Two a year: the post that joins a rotor arm's socket to the floor beam, on the right side of an aircraft's welded cabin frame.

Take the post's foot as origin, X forward, Y left, Z up. There it stands on the flat top of a 60 mm square beam that runs along Y. At the upper end it meets a flat 65 mm wide, centred at (3.5, −124.6, 894.7). That flat faces down, leaning 11° outboard and 1° to the rear. A 5 mm hole in it vents the tube while the frame is welded and heat-treated. Socket and beam are aluminium 6061. The frame is heat-treated as a whole after welding.

At proof load the post takes 1.3 kN m of bending about X and 2.6 kN along its length, without permanent set. A passenger sits inboard, so it should keep to the cabin's wall.

Bending sets the section. A 50 × 4 mm tube has a modulus of 6.2 cm³, so 1.3 kN m gives 211 MPa, and the pull adds 5. In T6, 6061 yields at about 240. With a 3 mm wall it would be 265 MPa and take a set. 50 mm also leaves 7.5 mm beside the tube on the socket's flat for the weld.

The tube leaves the socket square to its flat and arrives upright on the beam, so both ends are plain square cuts with an even weld gap. In between, two bends of about 27° and 17° bring it in from the wall. Both have a 200 mm radius, four times the diameter, for one bending tool. At least 120 mm stay straight at each end.

It is bent soft on a mandrel and gains its strength with the welded frame. Hardened tube would crack more easily in the bender.

CAD program (build123d, mm):

```python
"""Right leg: the post, in the aircraft's coordinates. The centre of its foot stands at (574, -392, 270)."""

import math
from build123d import *

FRONT_ROOT, FRONT_SWEEP, FRONT_DROOP = Vector(1514, 482, 346), 16, 23
REAR_ROOT, REAR_SWEEP, REAR_RISE = Vector(572, 569, 1208), 6, 11
SOCKET = 65
NODE_DEPTH = 60
HOOP_D, HOOP_WALL, HOOP_BEND_R = 50, 4, 200  # a like tube under the roof shares the rear arm's root moment with this leg
LEG_DROP, LEG_Y, LEG_ANKLE_Z = 200, 392, 420
DECK_Z = 270
BEAM_XS = (574, 1486)
Z = Vector(0, 0, 1)


def rounded_run(corners, radius):
    """Points and headings along straight runs that are joined by bends of one radius."""
    ways = [(b - a).normalized() for a, b in zip(corners, corners[1:])]
    run = [(corners[0], ways[0])]
    for corner, before, after in zip(corners[1:], ways, ways[1:]):
        lead = radius * math.tan(math.radians(before.get_angle(after)) / 2)
        run += [(corner - before * lead, before), (corner + after * lead, after)]
    return run + [(corners[-1], ways[-1])]


def bent_tube(corners, d, wall, radius):
    run = rounded_run(corners, radius)
    with BuildPart() as tube:
        with BuildLine() as path:
            for k, ((a, way), (b, _)) in enumerate(zip(run, run[1:])):
                TangentArc(a, b, tangent=way) if k % 2 else Line(a, b)
        with BuildSketch(Plane(run[0][0], z_dir=run[0][1])):
            Circle(d / 2)
            if wall < d / 2:
                Circle(d / 2 - wall, mode=Mode.SUBTRACT)
        sweep(path=path.wire())
    return tube.part


def sided(point, side):
    return Vector(point.X, side * point.Y, point.Z)


def root_plane(end, side=1):
    """The seat of an arm's flange on the skin: Z points out along the arm, X lies level."""
    if end == "front":
        at, out = FRONT_ROOT, Vector(0, 1, 0).rotate(Axis.X, -FRONT_DROOP).rotate(Axis.Z, -FRONT_SWEEP)
    else:
        at, out = REAR_ROOT, Vector(0, 1, 0).rotate(Axis.X, REAR_RISE).rotate(Axis.Z, REAR_SWEEP)
    return Plane(sided(at, side), x_dir=Vector(0, 0, 1).cross(sided(out, side)), z_dir=sided(out, side))


def socket_face(end, side, toward):
    """The flat of a socket that looks most nearly that way."""
    root = root_plane(end, side)
    normal = max((root.x_dir, -root.x_dir, root.y_dir, -root.y_dir), key=toward.dot)
    return Plane(root.origin - root.z_dir * NODE_DEPTH + normal * SOCKET / 2, z_dir=normal)


def leg_tube(side):
    seat = socket_face("rear", side, -Z)
    return [seat.origin, seat.origin + seat.z_dir * LEG_DROP, *(Vector(BEAM_XS[0], side * LEG_Y, z) for z in (LEG_ANKLE_Z, DECK_Z))], HOOP_D, HOOP_WALL, HOOP_BEND_R


result = bent_tube(*leg_tube(-1))
```
